At the top of a greenhouse robot's mast, this part joins the 39 mm inner tube to the plastic plate that carries the camera. The plate's underside lies 8 mm above the tube's end and has three 4.5 mm holes for M4 screws, evenly spaced at 13 mm radius. Camera and instruments weigh 2.6 kg together, and a person may push sideways with 90 N, 88 mm above the tube's end; the head must not rock, and it must come off for service. A coiled lead hangs beside the mast, no nearer than 28.7 mm to its axis, and mustn't rub. Condensate drips on it all year. Production is 60 a year.

The head's weight should rest on metal, not hang on screws. So the collar is a cap: its 39.2 mm bore ends in a shoulder that sits on the tube's end, under an 8 mm top. Three M4 threads go through that top for the plate.

It grips 37 mm of tube. The push makes 90 × 88 = 7.9 N m, which over that length becomes a couple of about 210 N, little for the wall.

Two M5 set screws, 120° apart and 22 mm below the tube's end, press the tube against the far side of the bore. That takes up the 0.2 mm of play, and they loosen with a hex key. Their mouths are countersunk.

At 54 mm outside, the walls are 7.4 mm thick, enough thread for the screws, and the lead keeps 1.7 mm of air. One side has a flat, 24 mm from the axis.

I turn it from 6061 bar, mill the flat, tap it in a jig and powder coat it against the wet, with the bore and all five threads plugged: 0.08 mm of coat on the bore's wall would take 0.16 of the 0.2 mm of play, and coated threads wouldn't take their screws.

The model, in CadQuery:

```python
"""Head collar. z is the height above the ground with the mast down: the tube's end is at 875, the plate's underside at 883."""

import math
import cadquery as cq

INNER_D = 39
INNER_Z = (302, 875)
COLLAR_D, COLLAR_Z, COLLAR_FLAT, COLLAR_SCREW_Z, COLLAR_SCREW_ANGLES = 54, (838, 883), 24, 853, (-32, 88)
COLLAR_SINK = 7.5
COLLAR_TAP_R = 13


def polar(r, angle):
    return r * math.cos(math.radians(angle)), r * math.sin(math.radians(angle))


def radial(r, angle, z):
    """A point at radius r, and the way out from the axis there."""
    return (*polar(r, angle), z), (*polar(1, angle), 0)


height = COLLAR_Z[1] - COLLAR_Z[0]

collar = (
    cq.Workplane("XY", origin=(0, 0, COLLAR_Z[0]))
    .circle(COLLAR_D / 2)
    .extrude(height)
    .faces("<Z").workplane().hole(INNER_D + 0.2, INNER_Z[1] - COLLAR_Z[0])
    .faces(">Z").workplane().hole(12)
    .faces(">Z").edges().chamfer(0.5)
    .faces("<Z").edges(cq.selectors.RadiusNthSelector(1)).chamfer(0.5)
    .faces("<Z").edges(cq.selectors.RadiusNthSelector(0)).chamfer(0.6)
)

flat = (
    cq.Workplane("XY")
    .box(COLLAR_D, COLLAR_D - COLLAR_FLAT, height, centered=(True, False, False))
    .translate((0, -COLLAR_D, COLLAR_Z[0]))
)
taps = (
    cq.Workplane("XY", origin=(0, 0, INNER_Z[1]))
    .polarArray(COLLAR_TAP_R, 90, 360, 3)
    .circle(4 / 2)
    .extrude(COLLAR_Z[1] - INNER_Z[1])
)
collar = collar.cut(flat).cut(taps)

for angle in COLLAR_SCREW_ANGLES:
    point, out = radial(COLLAR_D / 2, angle, COLLAR_SCREW_Z)
    face = cq.Workplane(cq.Plane(origin=point, xDir=(0, 0, 1), normal=out))
    collar = collar.copyWorkplane(face).pushPoints([(0, 0)]).cskHole(5, COLLAR_SINK, 90, 10)

result = collar
```
